Each corner of the robot's base has a light that wraps round it. Please design the window that closes the opening and lets the light out.

Datum: the robot's centreline and the light's mid-height. The base's wall is 3 mm thick, with a 75 mm outer corner radius centred 130 mm across and 170 mm ahead of the robot's centre. Seen from the front, the opening runs from 76 to 200 mm off the centreline. It is 19 mm high where it ends, 184 mm ahead of centre, and narrows forward by 0.6° a side. Its corners have 6 mm radii.

The lamp board stands flat inside, 224 mm ahead of centre. Its screw bosses come up to 15 mm below mid-height. The outside should be flush, as trolleys and cloths brush past. All four corners have the same opening, two of them mirrored, so 8,000 openings a year need closing.

Clear polycarbonate withstands knocks from trolleys, and at 8,000 a year it is moulded.

The window is a plug that fills the opening flush with the wall, with 0.2 mm of gap all round. Its face and rim are 2 mm thick and it is hollow behind, so the moulding has no thick block that would sink.

A 1.5 mm flange follows the inside of the wall round the corner. It laps 3 to 4.6 mm beyond the opening and gives the adhesive its area. It ends 13 mm above and below the middle, which clears the lamp board's bosses at 15 mm.

The part is symmetrical about its mid-height. Turned over, the left window fits the right corner, so one mould serves all four. The plug's sides lean by the same 0.6° as the opening, which lets it leave the mould and enter the wall from inside.

The model, in build123d:

```python
"""Corner lens."""

from build123d import *

HALF_W, HALF_D, CORNER = 205, 245, 75
CORNER_Y = HALF_D - CORNER
WALL = 3
DRAFT = 0.6
SEAM_Y = 26
LAMP_H = 18
LAMP_X = (76, 200)
LAMP_END = -184


def plan(inset, z=0, bulge=0):
    """The robot's rounded outline, drawn in by inset."""
    with BuildSketch(Plane.XY.offset(z)) as outline:
        RectangleRounded(2 * (HALF_W - inset), 2 * (HALF_D - inset), CORNER - inset)
        if bulge:
            x = HALF_W - inset
            Polygon((x, -CORNER_Y), (x + bulge, SEAM_Y), (x, CORNER_Y), (-x, CORNER_Y), (-x - bulge, SEAM_Y), (-x, -CORNER_Y), align=None)
    return outline.sketch


def column(inset, z0, z1, bulge=0, taper=0):
    with BuildPart() as body:
        extrude(plan(inset, z0, bulge), amount=z1 - z0, taper=taper)
    return body.part


def block(x=(-300, 300), y=(-300, 300), z=(-100, 1100)):
    """All that lies between the given limits."""
    with BuildPart() as body:
        with Locations((x[0], y[0], z[0])):
            Box(x[1] - x[0], y[1] - y[0], z[1] - z[0], align=Align.MIN)
    return body.part


def across(y):
    """A sketch plane with x to the left and z up; it faces the front."""
    return Plane.XZ.offset(-y)


def lamp_window(grow=0):
    with BuildPart() as window:
        with BuildSketch(across(LAMP_END)):
            with Locations((sum(LAMP_X) / 2, 0)):
                RectangleRounded(LAMP_X[1] - LAMP_X[0] + 2 * grow, LAMP_H + 1 + 2 * grow, 6 + grow)
        extrude(amount=CORNER, taper=DRAFT)
    return window.part


with BuildPart() as flange:  # bonded to the inside of the shell
    add(column(WALL, -LAMP_H / 2 - 4, LAMP_H / 2 + 4))
    add(block((LAMP_X[0] - 4, HALF_W), (-HALF_D, LAMP_END)), mode=Mode.INTERSECT)
with BuildPart() as lens:
    add(column(0, -LAMP_H, LAMP_H))
    add(lamp_window(-0.2), mode=Mode.INTERSECT)
    add(flange.part)
    add(column(WALL + 1.5, -LAMP_H, LAMP_H), mode=Mode.SUBTRACT)
    add(column(2, -LAMP_H, LAMP_H) & lamp_window(-2.2), mode=Mode.SUBTRACT)

result = lens.part
```
